- Joins the left and right sides of a cart's frame, whose inner faces are 510 mm apart. The same piece serves in twelve places, so 1,200 are needed a year.
- Neighbouring members are 30 mm square, except the two front posts: these are quarter rounds of 30 mm radius, with a flat, slotted face toward the bar. The faces must lie flush.
- Corner brackets 30 mm wide, with one M6 screw 19 mm from the end, may sit on any of the four long faces, depending on the place.
- Boards, plates, sensors and cable clips are attached along it with M4 to M6 screws, at positions that differ from place to place.
- In some places a plastic cover strip, 10 mm wide and 0.6 mm thick at its edges, snaps into an open slot and must lie flush with the face.
- Hardest place: under the middle of the load tray, with 100 kg at mid-span. Sag there should stay under 3 mm.
- Dry indoor air, some oil.

Twelve places with different fixings would mean many hole patterns. A 30 x 30 mm profile with a slot along each face takes all of them, so one plain bar, sawn square to 510 mm, does for every place and nothing is drilled.

The tray's middle decides whether the section is enough. 981 N at mid-span gives 981 x 510 / 4 = 125 N m. With a section modulus of about 1,900 mm3 that is 66 MPa, well under the proof stress of 6063-T6, about 170 MPa. The sag, with the ends taken as free to turn, is 1.4 mm.

The slots are 8.2 mm wide between lips 2.1 mm thick, and take nuts for M4, M5 and M6 alike. The bar is anodised, which adds only about 0.01 mm and leaves the slots free.

The part in build123d (millimetres):

```python
"""Cross rail."""

from build123d import *

P = 30
SLOT, LIP, SLOT_ROOM, SLOT_SIDE, SLOT_DEPTH = 8.2, 2.1, 16.6, 4.9, 9
REBATE_W, REBATE = 10.2, 0.6  # takes the cover strip flush
CORE, VOID, VOID_AT, EDGE_R = 6.8, 4.2, 11.6, 2  # the core takes M8
WIDTH = 570
SIDE = WIDTH / 2
IN_Y = SIDE - P


def grid(a, b, about=(0, 0)):
    return [(about[0] + i * a / 2, about[1] + k * b / 2) for i in (-1, 1) for k in (-1, 1)]


def mirrored(half):
    return [*half, *[(-u, v) for u, v in reversed(half)]]


SLOT_OUTLINE = mirrored([(SLOT_ROOM / 2 - SLOT_DEPTH + SLOT_SIDE, -SLOT_DEPTH), (SLOT_ROOM / 2, -SLOT_SIDE), (SLOT_ROOM / 2, -LIP), (SLOT / 2, -LIP), (SLOT / 2, -REBATE), (REBATE_W / 2, -REBATE), (REBATE_W / 2, 0)])


def square_section():
    with BuildSketch() as section:
        RectangleRounded(P, P, EDGE_R)
        with PolarLocations(P / 2, 4):
            Polygon(*SLOT_OUTLINE, align=None, rotation=-90, mode=Mode.SUBTRACT)
        with Locations(*grid(2 * VOID_AT, 2 * VOID_AT)):
            Circle(VOID / 2, mode=Mode.SUBTRACT)
        Circle(CORE / 2, mode=Mode.SUBTRACT)
    return section.sketch


section = square_section()
length = 2 * IN_Y

with BuildPart() as bar:
    extrude(section, amount=length / 2, both=True)

result = bar.part
```
